One sheet of the stator stack in a small outer-rotor motor. The motor turns at up to 410 rpm with 28 magnet poles outside the stack. 43,000 sheets a year.

1. The stack is about 15 mm long.
2. The magnets' inner faces run at radius 35.45 mm; the air gap should be 0.4 to 0.5 mm.
3. Inside, the stack is bonded on a round seat, 52.96 mm across, with one flat 26.05 mm from the axis. The flat must fix its angle.
4. It carries 24 coils, evenly spaced, each of 45 turns of wire 0.45 mm over its enamel, wound in place from outside.
5. Slots get a 0.2 mm insulating coat before winding.
6. Peak torque is 2.42 N m over the stack.

The field alternates at 14 × 410 / 60 = 96 Hz, so solid iron would heat; 0.35 mm M270-35A sheet is thin enough. At 43,000 a year a progressive die pays: it punches slots and bore, then blanks the outline from strip with bonding varnish.

- Outside diameter 70 mm leaves a 0.45 mm air gap.
- The 24 teeth are 3 mm wide. Each tooth's flux splits two ways in the yoke, which needs 1.5 mm and has 1.7 mm.
- Slots run from radius 28.2 to 34 mm. A coil side of about 2.1 × 4.9 mm, 10.3 mm², takes 45 wires at 0.2 mm² each, about 9 mm².
- Slot mouths are 2 mm, or 1.6 mm once coated, so the wire passes.
- The bore is 53 mm with a flat at 26.1 mm: 0.04 mm on diameter for adhesive, and one angular position.
- Slot corners have 0.5 mm radii.

The model, in CadQuery:

```python
"""Stator lamination."""

import math
import cadquery as cq

STATOR_D, STATOR_BORE, STATOR_FLAT = 70, 53, 26.1
SHEET_T = 0.35
TEETH, TOOTH_W = 24, 3
YOKE_R, SHOE_R, SLOT_MOUTH, SLOT_FILLET = 28.2, 34, 2, 0.5
TOOTH_ANGLE = 360 / TEETH


def polar(radius, angle):
    return radius * math.cos(math.radians(angle)), radius * math.sin(math.radians(angle))


def slot():
    """One winding slot along x, between two teeth."""
    # half the angle left between the parallel tooth flanks
    inner = TOOTH_ANGLE / 2 - math.degrees(math.asin(TOOTH_W / 2 / YOKE_R))
    outer = TOOTH_ANGLE / 2 - math.degrees(math.asin(TOOTH_W / 2 / SHOE_R))
    opening = (
        cq.Workplane("XY")
        .moveTo(*polar(YOKE_R, -inner))
        .threePointArc((YOKE_R, 0), polar(YOKE_R, inner))
        .lineTo(*polar(SHOE_R, outer))
        .threePointArc((SHOE_R, 0), polar(SHOE_R, -outer))
        .close()
        .extrude(SHEET_T)
        .edges("|Z")
        .fillet(SLOT_FILLET)
    )
    mouth = cq.Workplane("XY").center(STATOR_D / 2, 0).rect(3, SLOT_MOUTH).extrude(SHEET_T)
    return opening.union(mouth)


# half the width of the flat in the bore
flat_half = math.sqrt((STATOR_BORE / 2) ** 2 - STATOR_FLAT**2)

sheet = (
    cq.Workplane("XY")
    .circle(STATOR_D / 2)
    .moveTo(flat_half, STATOR_FLAT)
    .threePointArc((0, -STATOR_BORE / 2), (-flat_half, STATOR_FLAT))
    .close()
    .extrude(SHEET_T)
)

one_slot = slot().val()
slots = (
    cq.Workplane("XY")
    .polarArray(0, 0, 360, TEETH)
    .eachpoint(lambda loc: one_slot.moved(loc))
)

result = sheet.cut(slots)
```
